- Charging contact on a robot's front: a dock's sprung electrode presses on it at each charge, with 54.6 V and 2 A. Away from the dock, a blocking diode in the robot keeps it dead.
- It is glued on the flat face of an insulating block. At each end of the contact the block has a slot, 2.2 along the strip and 8.4 across it, with centres 83 apart.
- The block's wall is 2.5 thick; behind it is a hollow 40.5 deep.
- A wire, 2.5 over its insulation, is soldered on inside the hollow, at either end.
- Disinfectant and damp hands reach the face. It must not tarnish into a poor contact.
- 1,600 a year, two to a robot.

Two amperes is little for any metal strip, so contact quality and soldering decide. Brass C260 folds and solders well, and 5 µm of nickel keeps the face from tarnishing.

The strip is laser-cut from 1 mm sheet, 8 mm wide, which leaves 0.2 mm on each side in the slots. Its section of 8 mm² carries only 0.25 A/mm². The face is 84 mm long over its two folds, so the legs drop into the slots and locate it without screws in the contact face. The 1 mm legs have 0.6 mm of play before and behind them in the slots, so it is the glue under the face that holds the strip on.

Each leg reaches 14 mm behind the block's face. A 2.5 mm solder eye sits 10.5 mm back, with its edge almost 7 mm clear of the wall's inner side, so the iron stays off the plastic. Both legs have an eye, and the wire can go to either end.

The model, in CadQuery:

```python
"""Charging strip."""

import cadquery as cq

CONTACT_STRIP = (84, 8)

half = CONTACT_STRIP[0] / 2
t = 1

# a sheet that is bent at a radius of one thickness
inside = (
    cq.Workplane("XY", origin=(0, 0, -14))
    .box(2 * (half - t), CONTACT_STRIP[1], 14, centered=(True, True, False))
    .edges("|Y and >Z")
    .fillet(t)
)
strip = (
    cq.Workplane("XY", origin=(0, 0, -14))
    .box(2 * half, CONTACT_STRIP[1], 14 + t, centered=(True, True, False))
    .edges("|Y and >Z")
    .fillet(2 * t)
    .cut(inside)
)

eyes = cq.Workplane("YZ", origin=(0, 0, -10.5)).circle(2.5 / 2).extrude(half + 1, both=True)
strip = strip.cut(eyes)  # solder eyes

result = strip
```
